This block holds the two side plates of a robot's wheel arm 74.5 mm apart, and one is used at each end of the arm, 40 a year in all. Each plate is 6.35 mm thick and is held by two M5 × 16 screws, 13 mm apart, centred on the block's end face. At the free end a 24 mm coil spring presses on the block's top, a fixed upright M8 bolt passes through its middle, and the arm swings 4.3° each way about a pivot 230 mm away and 17 mm lower than the block's centre; the end stops load it with up to 217 N, and the floor below is often wet.

The bolt stands still while the block swings round it, so the bore decides the rest. At the upper end of travel the block's centre moves 1.9 mm sideways, and its tilt adds 0.6 mm at the faces. A 15 mm bore gives 3.5 mm round the M8 thread and so leaves 1.0 mm. A 13 mm bore would touch.

I saw the block from 25.4 × 15.875 mm flat 6061 bar, wide enough to seat the 24 mm spring. Beside the bore 5.2 mm of metal remains on each side, and 217 N at the middle gives about 9 MPa.

The M5 holes are 12 mm deep; the screws reach 9.65 mm in, nearly two diameters, which suits aluminium. The block at the other end has no bolt, but keeps the bore so that there is only one part to make.

CAD program (FreeCAD, mm):

```python
"""Arm block."""

import FreeCAD as App
import Part
from FreeCAD import Vector

ARM_GAP = 74.5
BLOCK_W, BLOCK_H, BLOCK_PITCH, BLOCK_BORE, BLOCK_TAP = 25.4, 15.875, 13, 15, 12
SIDES = (1, -1)

BLOCK_SCREWS = [(Vector(side * ARM_GAP / 2, y * BLOCK_PITCH / 2, 0), Vector(side, 0, 0)) for side in SIDES for y in SIDES]


def drill(shape, places, d, depth):
    """Holes along each place's z, reaching depth to either side of it."""
    return shape.cut([Part.makeCylinder(d / 2, 2 * depth, point - axis * depth, axis) for point, axis in places])


def make_arm_block():
    block = Part.makeBox(ARM_GAP, BLOCK_W, BLOCK_H, Vector(-ARM_GAP / 2, -BLOCK_W / 2, -BLOCK_H / 2))
    # clears the fixed bolt as the block swings round it
    block = block.cut(Part.makeCylinder(BLOCK_BORE / 2, 2 * BLOCK_H, Vector(0, 0, -BLOCK_H)))
    return drill(block, BLOCK_SCREWS, 5, BLOCK_TAP)


result = make_arm_block()
Part.show(result)
```
